A robot's lidar looks out through a slit under the door drives. A ceiling over the slit must hide the drives and keep stray reflections from the lidar.

Datum: the lidar's axis, level with the lower ends of four M4 standoffs; x back.
- Standoffs at (0, ±46) and (105, ±150)
- Lidar head: 50 mm across, its top 3 mm below the datum; it must stay open above
- Drive shafts at (34, ±70), with nuts 11.5 mm over the corners, end 3.5 mm below
- Fixed pillars, 20 mm square, at (66, 0) and (194, ±170)
- The slit's back wall runs from (40, ±30) by way of (140, ±185) to (218, ±226), its top 4.5 mm below the datum; it hides what lies behind it, and comes off before the plate
- For service the plate draws off forward, with lidar and pillars in place
- Room: 89 mm ahead, 229 mm to each side, 219 mm behind
- No load but its own weight and a wiping cloth
- 2,000 a year

Drawing off forward decides the outline. The plate is a horseshoe, open to the rear. Its bay is 58 mm wide round the lidar's head, so 4 mm is free on each side, and only widens from there. As the plate moves forward, lidar and middle pillar leave through the open end. The two arms are cut away inside y ±186 at their rear ends, past the outer pillars.

It carries nothing, so 1.5 mm aluminium does, cut flat by laser with no bends. Four 4.5 mm holes take the standoffs' screws. The shaft ends reach 2 mm below the plate's underside, so each gets a 16 mm hole, which clears the nut all round. To free the shaft ends, the plate is lowered 4 mm from its standoffs before it moves forward.

The front corners have a 150 mm radius, to stay inside the rounded covers. Bare aluminium would throw the lidar's light back at it, so the plate is powder coated matt black.

The model, in build123d:

```python
"""Belly plate. Open over the lidar and behind the slit's wall, so that it draws off forward.

The lidar's axis is at x = -160. The underside is z = 0; the datum's level is the top, z = 1.5.
"""

from build123d import *

SLIT_END = 59
LIDAR_X = -160
LIDAR_ROOM = (58, 11)  # the bay's width round the lidar's head; the second number isn't used here
BELLY_T = 1.5
BELLY_POSTS = [(x, side * y) for x, y in ((-160, 46), (-55, 150)) for side in (-1, 1)]
CRANK_AT = Vector(-126, 70)


def outline(*corners):
    """A flat polygon; a corner's third number rounds it."""
    with BuildSketch() as sketch:
        Polygon(*[corner[:2] for corner in corners], align=None)
        for x, y, radius in (corner for corner in corners if len(corner) > 2):
            fillet(sketch.vertices().sort_by_distance((x, y, 0))[0], radius)
    return sketch.face()


def both_sides(half):
    return [*half, *[(x, -y, *radius) for x, y, *radius in half[::-1]]]


def holes(points, diameter):
    """Through holes along z in the part being built."""
    with Locations(*points):
        Hole(diameter / 2, 1000)


UP = (0, 0, 1)


def plate(corners, z, thickness):
    """Starts the part being built as a plate that is alike on both sides."""
    extrude(Plane.XY.offset(z) * outline(*both_sides(corners)), thickness, dir=UP)


half = LIDAR_ROOM[0] / 2
bay = [(18, 120, 6), (-40, 120, 20), (-106, half, 10), (LIDAR_X - half, half, half - 1)]
with BuildPart() as belly:
    plate([(-243, 222, 150), (SLIT_END - 2, 222, 3), (SLIT_END - 2, 186, 3), (18, 186, 6), *bay], 0, BELLY_T)
    holes(BELLY_POSTS, 4.5)
    holes(both_sides([(CRANK_AT.X, CRANK_AT.Y)]), 16)  # for the nuts on the drive shafts

result = belly.part
```
